Turning this shaft shifts the end of a strut, and so sets how deep a crimping tool closes. Heights are from the middle of a 10 mm wide channel with 2.5 mm cheeks. The shaft turns in a 16 mm hole in the upper cheek and a 6.5 mm hole in the lower, and goes in from above, through the strut's 11 mm eye, which lies between -4.8 and 2.1 mm. The eye's distance from the tool's axis must range from 67.45 to 71.57 mm; the shaft's axis is at 69.63 mm. The strut pushes with up to 4 kN. A dial above the upper cheek drives the shaft through an 8.92 mm square that reaches down to 3.9 mm; it lifts 2.3 mm without letting go and must fit one way only. A post with an M3 stud, 5.5 mm long, holds the dial. 4,000 a year.

The eye must shift by 4.12 mm, from 2.18 mm short of the shaft's axis to 1.94 mm beyond it, so an eccentric needs at least 2.18 mm of throw. I use 2.2 mm, which can shift it by 4.4 mm.

To pass in from above, each step must lie inside the one before. The 15.96 mm collar covers the 10.92 mm eccentric, and that just covers the 6.46 mm journal. A groove under the lower cheek takes a standard 5 mm retaining ring.

At 4 kN the journal carries about 2.4 kN, which is 74 MPa in shear. 42CrMo4 at about 30 HRC stands this without hardening after machining.

The collar has a 9 mm square pocket, 3.6 mm deep, so the dial's square is still 1.2 mm in when lifted. One corner has a radius of 4.4 mm and the others 2 mm, which keys the dial. Below it is the M3 thread. The shaft is turned, then eccentric and pocket are milled.

The part in CadQuery (millimetres):

```python
"""Selector shaft. Its collar turns in the upper cheek and its journal in the lower."""

from math import cos, radians, sin
import cadquery as cq

SHEET = 2.5
INSIDE = 5
OUTSIDE = INSIDE + SHEET
M3 = 3
FIT = 0.04
HOUSING_T = 9.6
THROW, PHASE, ECCENTRIC_D, COLLAR_D, JOURNAL_D = 2.2, 184, 11, 16, 6.5
EYE_PLAY = 0.08  # off the milled eccentric; a spring in the strut keeps the strut's eye on one side of it
COLLAR_Z, SHAFT_END, LEAD_IN = (2.3, 7.4), -9.5, 0.5
E_CLIP_BORE = 5
E_CLIP_T = 0.7
DRIVE_AF, DRIVE_R, DRIVE_KEY_R, DRIVE_FLOOR = 9, 2, 4.4, 3.8  # one corner of the dial's square is blunter, so it goes in one way only
STUB_L = 5.5


def polar(r, angle):
    return r * cos(radians(angle)), r * sin(radians(angle))


def turned(profile):
    """A solid of revolution about z from corners (radius, z)."""
    return cq.Workplane("XZ").polyline(profile).close().revolve(360, (0, 0), (0, 1))


def drive_outline(play=0):
    """The keyed square under the dial, which slides in a pocket of the shaft."""
    a = DRIVE_AF / 2 - play
    return (
        cq.Sketch()
        .rect(2 * a, 2 * a)
        .vertices(">(1,1,0)")
        .fillet(DRIVE_KEY_R - play)
        .reset()
        .vertices("<X or <Y")
        .fillet(DRIVE_R - play)
        .reset()
    )


def shaft_profile():
    collar, journal, neck, groove_z = (COLLAR_D - FIT) / 2, (JOURNAL_D - FIT) / 2, E_CLIP_BORE / 2, -OUTSIDE - E_CLIP_T
    return [(0, SHAFT_END), (journal - LEAD_IN, SHAFT_END), (journal, SHAFT_END + LEAD_IN), (journal, groove_z), (neck, groove_z),
            (neck, groove_z + 0.8), (journal, groove_z + 0.8), (journal, COLLAR_Z[0]), (collar, COLLAR_Z[0]), (collar, COLLAR_Z[1]), (0, COLLAR_Z[1])]


eccentric = (
    cq.Workplane("XY", origin=(0, 0, COLLAR_Z[0]))
    .moveTo(*polar(THROW, PHASE))
    .circle((ECCENTRIC_D - EYE_PLAY) / 2)
    .extrude(-HOUSING_T / 2 - COLLAR_Z[0])
)

drive_floor = cq.Workplane("XY", origin=(0, 0, DRIVE_FLOOR))
pocket = drive_floor.placeSketch(drive_outline()).extrude(OUTSIDE, combine=False)
clearance = drive_floor.circle(M3 / 2).extrude(-(STUB_L + 1), combine=False)
pilot = drive_floor.circle(1.25).extrude(-(STUB_L + 3), combine=False)

shaft = turned(shaft_profile()).union(eccentric).cut(pocket).cut(clearance).cut(pilot)

result = shaft
```
